Lower half of a splash-proof control box on a mobile heating robot; it also carries the torch lift. Six a year. Datum: centre of the lead opening, on the underside; x forward.
- Below: flat 5 mm handle plate with a 36 mm lead opening, and under it a deck with M5 threads at x ±15, y ±32, and 4 mm dowels at x ±32, y 0, which stand 4 mm out of the handle plate.
- Inside, on M3 standoffs: boards 110 x 110 mm (holes 100 x 100) centred at x -80 and 80 x 126 mm (holes 70 x 116) at x 62. Igniter, two M3 66 mm apart along y, centred at x 122, y -14.
- Lift: seats at x = 150, M4 threads at y ±31, heights 14 and 44 mm; 12 N m, tipping forward.
- Lid: joint at height 58 mm, M4 screws 291 x 132 mm apart, centred at x -2. It must return to its place.
- Probe socket for a 10.2 mm hole at x 124, y 40, panel 3 mm.
- Blanking strip on the front wall: two M3 at y 49, heights 17 and 49 mm.
- Handles leave 171 mm of width.
- It must breathe and drain.

Six boxes a year don't repay a casting pattern, and folded sheet would need welded corners and added thread blocks. So the box is milled from 150 mm wide aluminium flat bar, with 5 mm walls and a 4 mm floor.

At 304 mm long it takes both boards and the igniter in a row. The 47 mm between the boards is left for the lead opening and the M5 screws, so a key reaches them.

The corners inside stay full, which gives the lid screws 8 mm of thread outside the gasket. The gasket's groove is 3 mm wide and 1.2 mm deep in the wall's top. Two pressed 3 mm dowels bring the lid back to its place. An O-ring groove underneath encloses opening, screws and dowels.

The lift's screws pass through the front wall from inside, with bonded seals under their heads. The M3 threads run right through floor and front wall, so they get thread sealant. Round the probe socket the floor is counterbored to 3 mm. Two M12 x 1.5 vents sit high in the rear wall and two M12 x 1.5 drains in the floor.

The part in CadQuery (millimetres):

```python
"""Box.

The solid stands on the brief's datum, but VENT_Z, STRIP_Z and CHEEK_WALL_ZS are heights above the ground; the box's underside lies at BOX_Z, 110 mm up.
"""

import cadquery as cq
from math import cos, radians, sin, sqrt

SIDES = (1, -1)


def polar(radius, angle):
    return radius * cos(radians(angle)), radius * sin(radians(angle))


def ring(diameter, count, start=0):
    return [polar(diameter / 2, start + k * 360 / count) for k in range(count)]


def grid(dx, dy, x=0, y=0):
    return [(x + i * dx / 2, y + j * dy / 2) for i, j in ((1, 1), (-1, 1), (-1, -1), (1, -1))]


PITCH = {3: 0.5, 4: 0.7, 5: 0.8, 6: 1, 8: 1.25, 10: 1.5, 12: 1.75}
CLEAR = {3: 3.4, 4: 4.5, 5: 5.5, 6: 6.6}
RUN_OUT = 2.5  # pitches drilled beyond a blind thread
LEAD_IN = 0.5
DOWEL_SLIP = 4.1
PLATE_T = 5
COVER_Z = 13
DRUM_H = 82
DRUM_Z = COVER_Z + PLATE_T
DECK_Z = DRUM_Z + DRUM_H
ORING_CORD, ORING_GROOVE_W, ORING_GROOVE_DEEP = 1.5, 2, 1.2  # squeezed 20%
WAY_ORING = 82
CABLE_WAY_D = 36
TRAY_Z = DECK_Z + PLATE_T
BOX_SCREWS, DOWELS = grid(30, 64), ring(64, 2)  # within the O-rings; the screws lie between the boards
BOX_Z = TRAY_Z + PLATE_T
BOX_X = -2
BOX_L = 304
BOX_W = 150
BOX_H = 58
BOX_R = 8
BOX_WALL, BOX_FLOOR, BOX_CORNER, ROOM_R = 5, 4, 20, 10
BOX_FRONT, BOX_BACK = BOX_X + BOX_L / 2, BOX_X - BOX_L / 2
LID_SCREWS = grid(BOX_L - 13, BOX_W - 18, BOX_X)
LID_DOWELS = grid(BOX_L - 31, BOX_W - 10, BOX_X)[::2]  # bring the lid back to its place after it was off
LID_DOWEL_IN = 5
LID_DOWEL_PRESS = 2.98
GROOVE_W = 3
GROOVE_DEEP = 1.2
GLAND_D = 12  # M12 x 1.5, for vents and drains
VENT_Y = 46
VENT_Z = 157
DRAINS = [(-115, -55), (-95, -55)]
STRIP_Y = 49
STRIP_Z = 143
STRIP_SPAN = 32
PROBE_PORT = (124, 40, 45)  # x, y, and the angle at which the plug points under the floor, which the box doesn't use
PORT_HOLE = 10.2
PORT_PANEL = 3
PORT_SEAT_D = 15
DRIVER_AT = (62, 0)
DRIVER_HOLES = grid(70, 116)
CONTROL_AT = (-80, 0)
CONTROL_HOLES = grid(100, 100)
STANDOFFS = [(cx + x, cy + y) for (cx, cy), holes in ((DRIVER_AT, DRIVER_HOLES), (CONTROL_AT, CONTROL_HOLES)) for x, y in holes]
IGNITER_AT = (122, -14)
IGNITER_SPAN = 66
IGNITER_SCREWS = [(IGNITER_AT[0], IGNITER_AT[1] + s * IGNITER_SPAN / 2) for s in SIDES]
COLUMN_W = 54
CHEEK_T = 8
CHEEK_WALL_ZS = (124, 154)
CHEEK_Y = (COLUMN_W + CHEEK_T) / 2

# The faces that are drilled; on the front and back, points are (y, z) and (-y, z)
TOP = cq.Workplane("XY", origin=(0, 0, BOX_H))
FLOOR = cq.Workplane("XY", origin=(0, 0, BOX_FLOOR))
FRONT = cq.Workplane("YZ", origin=(BOX_FRONT, 0, 0))
BACK = cq.Workplane(cq.Plane(origin=(BOX_BACK, 0, 0), xDir=(0, -1, 0), normal=(-1, 0, 0)))


def drilled(body, face, points, d, depth=None):
    return body.copyWorkplane(face).pushPoints(points).hole(d, depth)


def tapped(body, face, points, d, depth, blind=True):
    """A tapped hole at each point; a blind one is drilled on past its thread."""
    body = drilled(body, face, points, d, depth)
    if blind:
        body = drilled(body, face, points, d - PITCH[d], depth + RUN_OUT * PITCH[d])
    return body


def box_room(z, height, grown=0):
    """The room in box and lid; its corners are left full for the lid screws."""
    return (
        cq.Workplane("XY", origin=(BOX_X, 0, z))
        .rect(BOX_L - 2 * BOX_WALL + 2 * grown, BOX_W - 2 * BOX_WALL + 2 * grown)
        .extrude(height)
        .edges("|Z")
        .chamfer(BOX_CORNER + (2 - sqrt(2)) * grown)
        .edges("|Z")
        .fillet(ROOM_R + grown)
    )


def rim_band(width, z, height):
    return box_room(z, height, (BOX_WALL + width) / 2).cut(box_room(z, height, (BOX_WALL - width) / 2))


def o_ring_groove(bore):
    middle = bore + ORING_CORD
    return (
        cq.Workplane("XY")
        .circle((middle + ORING_GROOVE_W) / 2)
        .circle((middle - ORING_GROOVE_W) / 2)
        .extrude(ORING_GROOVE_DEEP)
    )


STRIP_SCREWS = [(STRIP_Y + s * 0, STRIP_Z - BOX_Z + s * STRIP_SPAN / 2) for s in SIDES]

box = (
    cq.Workplane("XY", origin=(BOX_X, 0, 0))
    .rect(BOX_L, BOX_W)
    .extrude(BOX_H)
    .edges("|Z")
    .fillet(BOX_R)
    .faces(">Z")
    .edges()
    .chamfer(LEAD_IN)
    .cut(box_room(BOX_FLOOR, BOX_H))
    .cut(rim_band(GROOVE_W, BOX_H - GROOVE_DEEP, GROOVE_DEEP))
    .cut(o_ring_groove(WAY_ORING))
)
box = tapped(box, TOP, LID_SCREWS, 4, 8)
box = drilled(box, TOP, LID_DOWELS, LID_DOWEL_PRESS, LID_DOWEL_IN)
box = drilled(box, TOP, LID_DOWELS, LID_DOWEL_PRESS - 0.2, LID_DOWEL_IN + 1)
box = drilled(box, FLOOR, [(0, 0)], CABLE_WAY_D)
box = drilled(box, FLOOR, BOX_SCREWS, CLEAR[5])
box = drilled(box, FLOOR, DOWELS, DOWEL_SLIP)
box = tapped(box, FLOOR, STANDOFFS + IGNITER_SCREWS, 3, BOX_FLOOR, blind=False)
box = tapped(box, FLOOR, DRAINS, GLAND_D, BOX_WALL + 2, blind=False)
box = tapped(box, BACK, [(s * VENT_Y, VENT_Z - BOX_Z) for s in SIDES], GLAND_D, BOX_WALL + 2, blind=False)
box = drilled(box, FRONT, [(s * CHEEK_Y, z - BOX_Z) for s in SIDES for z in CHEEK_WALL_ZS], CLEAR[4], BOX_WALL)
box = (
    box.copyWorkplane(FLOOR)
    .pushPoints([PROBE_PORT[:2]])
    .cboreHole(PORT_HOLE, PORT_SEAT_D, BOX_FLOOR - PORT_PANEL, BOX_FLOOR)
)
box = tapped(box, FRONT, STRIP_SCREWS, 3, 2 * BOX_WALL, blind=False)

result = box
```
